Staff pour water from a jug into this funnel on top of a coffee machine. Datum: hood's top surface z = 0, centre of its 121 mm opening x = y = 0, rear positive x.

- Pass 0.063 L/s and hold back bits over 3.5 mm
- Surrounding ring, centred at (-14, 0): inner radius 84.1 at z = 2, 90.1 at z = 17
- Lid rests at z = 17, radius 89.6; its skirt, radius 80.8, hangs 8 down
- Sponge gasket on the hood, 120 inside, 133 outside, 3 thick; squeeze to 2
- 2.9 mm screws from below at (0, ±71)
- Tank cover at z = -55 to -56, with an opening 37 wide centred on y = -40, x = 7 to 17
- Hot pipe, 12.7 across, runs beneath from (16, 0) towards +x, +y; top at z = -32.6
- 100 N on the lid
- 3,000 a year

Water enters in the middle but must leave at y = -40, with a hot pipe running under the bowl. So the bowl is shallow: its floor lies at z = -28, over 4 mm above the pipe, and tilts 2° towards an off-centre well. The well ends 5 mm below the tank's cover, so nothing splashes out.

The well's floor has 19 holes of 3 mm, 134 mm² together. With just the well full, 34 mm of head passes 0.065 L/s, and more once the bowl fills.

I injection-mould it in polypropylene with 2 mm walls, all drafted one way. The rim follows the ring with 1.3 mm to spare and ends in a flange for the lid, whose lower edge clears the ring by only 0.35 mm.

Two screw bosses and two small front feet stand 2 mm below the floor. They set the gasket's squeeze and carry the hand's 100 N. The feet, only 2.5 mm across, see about 2.4 MPa with the hand at the lid's centre.

The model, in FreeCAD:

```python
"""Funnel. The brief's datum lies at (-104, 0, 83) here."""

import FreeCAD as App
import Part
from FreeCAD import Vector
from math import cos, radians, sin, tan

HOOD_H = 83
RING_X, RING_R, RING_Z, RING_SLOPE, CONE_WALL = -118, 94, 105, 0.4, 2.15
WALL = 2  # lid and funnel
LAND = 0.3
FUNNEL_R, FUNNEL_Z, RIM_GAP, BOWL_X, BOWL_R, BOWL_Z = 89, 100, 1.3, -104, 60, 55
SEAL_GAP = 2
WELL_X, WELL_Y, WELL_R, WELL_Z, STRAINER_D, STRAINER_RINGS = -97, -40, 16, 22, 3, ((0, 1), (5.2, 6), (10.2, 12))
FUNNEL_SCREWS, FUNNEL_FEET = [(BOWL_X, y) for y in (71, -71)], [(-166, y) for y in (50, -50)]
FLOOR_Z = HOOD_H + SEAL_GAP  # underside of the funnel's floor


def post(x, y, z, d, height, draft=0.5):
    """A drafted boss or cored hole, d across at z; a negative height hangs down."""
    top_r = d / 2 - abs(height) * tan(radians(draft))
    direction = Vector(0, 0, 1 if height > 0 else -1)
    return Part.makeCone(d / 2, top_r, abs(height), Vector(x, y, z), direction)


def ring_r(z):
    return RING_R + LAND - RING_SLOPE * (RING_Z - z)


def cone(inset, z0, z1):
    """The outer cone of the surrounding ring, or one inside it."""
    return Part.makeCone(ring_r(z0) - inset, ring_r(z1) - inset, z1 - z0, Vector(RING_X, 0, z0))


def round_bottom(cup, radius):
    """Fillet the edges of the lowest face."""
    bottom = min(cup.Faces, key=lambda face: face.CenterOfMass.z)
    return cup.makeFillet(radius, bottom.Edges)


def funnel_body(inset=0):
    """Rim, bowl and well, or the room in them."""
    above = Part.makeBox(200, 200, 60, Vector(-100, -100, 0))
    above.Placement = App.Placement(Vector(BOWL_X, 0, BOWL_Z + inset), App.Rotation(Vector(1, 0, 0), 2))
    bowl = post(BOWL_X, 0, FLOOR_Z + 3, 2 * (BOWL_R - inset), -42, 2).common(above)  # its floor falls to the well
    well = post(WELL_X, WELL_Y, BOWL_Z + 5, 2 * (WELL_R - inset), WELL_Z + inset - BOWL_Z - 5, 1)
    rim = cone(CONE_WALL + RIM_GAP + inset * CONE_WALL / WALL, FLOOR_Z + inset, FUNNEL_Z)
    bowl, well, rim = [round_bottom(cup, 3 - inset) for cup in (bowl, well, rim)]
    return bowl.fuse(well).fuse(rim)


# the lid rests on the flange
flange = Part.makeCylinder(FUNNEL_R, WALL, Vector(RING_X, 0, FUNNEL_Z - WALL))
part = funnel_body().fuse(flange).cut(funnel_body(WALL))

for x, y in FUNNEL_SCREWS:
    part = part.fuse(post(x, y, FLOOR_Z + WALL, 6.2, 7.5, 1))
for points, d in ((FUNNEL_SCREWS, 6.2), (FUNNEL_FEET, 2.5)):
    for x, y in points:
        part = part.fuse(post(x, y, FLOOR_Z, d, -SEAL_GAP, 1))  # they set the gasket's squeeze
for x, y in FUNNEL_SCREWS:
    part = part.cut(post(x, y, HOOD_H, 2.35, 9.8, 0.3))

for radius, count in STRAINER_RINGS:
    for i in range(count):
        angle = radians(360 * i / count)
        center = Vector(WELL_X + radius * cos(angle), WELL_Y + radius * sin(angle), WELL_Z)
        part = part.cut(Part.makeCylinder(STRAINER_D / 2, WALL, center))

result = part.removeSplitter()
Part.show(result)
```
